- Purpose: stop a vise's sliding jaw from lifting off its ways. One part on each side; 3,000 a year.
- Datum: the jaw's underside and centreline. The underside is 136 mm long, in grey iron that may be tapped.
- Ways: outer edge 32 mm from the centreline, underside 0.05 mm above the datum. The beam's flank below them is at 23 mm.
- Jaw iron starts at 37.5 mm on one side, 32 mm on the other, and ends at 57 mm. On the first side a loose 5 mm adjusting strip fills the gap and must not fall out. Its three M6 screws cross the iron 8 mm above the datum, 34, 68 and 102 mm from the jaw's front.
- Load: the ways press down on each part with up to 3 kN, mostly over the front half.
- With the vise level, a casting passes 13 mm below the datum. Everything must clear it. With the jaws closed, the vise body's own head is nearer: 9 mm below the datum, under the jaw's front 22 mm up to 36 mm from the centreline, and under its front 7 mm beyond that.
- Sliding contact, hand-oiled, with chips and coolant about.

A plain strip of bright C45 flat does this. I saw it to the jaw's full 136 mm, drill it and grind the face that slides. It is 28 mm wide and lies from 25 to 53 mm off the centreline, which puts 7 mm under the ways and leaves 2 mm to the beam. It also closes the gap below the adjusting strip.

The height settles the thickness: 6 mm of strip plus 6 mm M6 socket heads is 12 of the 13 mm available. Over the body's head there are only 9 mm, but the strip alone passes there, with 3 mm to spare; the first screw heads start 17 mm from the front, clear of it.

Four 6.6 mm holes sit 8 mm from the outer edge, which is the fulcrum. The load acts 24.5 mm from it, so 3 kN becomes about 9 kN at the screws, or 4.6 kN on each of the front two. Bending at the screw line averages about 150 MPa over the front half. The hole pattern is symmetrical, so the same strip fits both sides. The holes lie 22, 52, 84 and 114 mm from the front, at least 12 mm from the adjusting screws, centre to centre.

The model, in CadQuery:

```python
"""Keeper.

The origin is the middle of the top face, which slides: level with the jaw's underside,
39 mm from the jaw's centreline and 68 mm from its front. +X points outward.
"""

import cadquery as cq

JAW_L = 136
KEEPER_W, KEEPER_T, KEEPER_X, KEEPER_SCREW_X, KEEPER_YS = 28, 6, 39, 45, (22, 52, 84, 114)

keeper = (
    cq.Workplane("XY")
    .rect(KEEPER_W, JAW_L)
    .extrude(-KEEPER_T)
    .faces(">Z")
    .workplane(origin=(0, 0, 0))
    .pushPoints([(KEEPER_SCREW_X - KEEPER_X, y - JAW_L / 2) for y in KEEPER_YS])
    .hole(6.6)
)

result = keeper
```
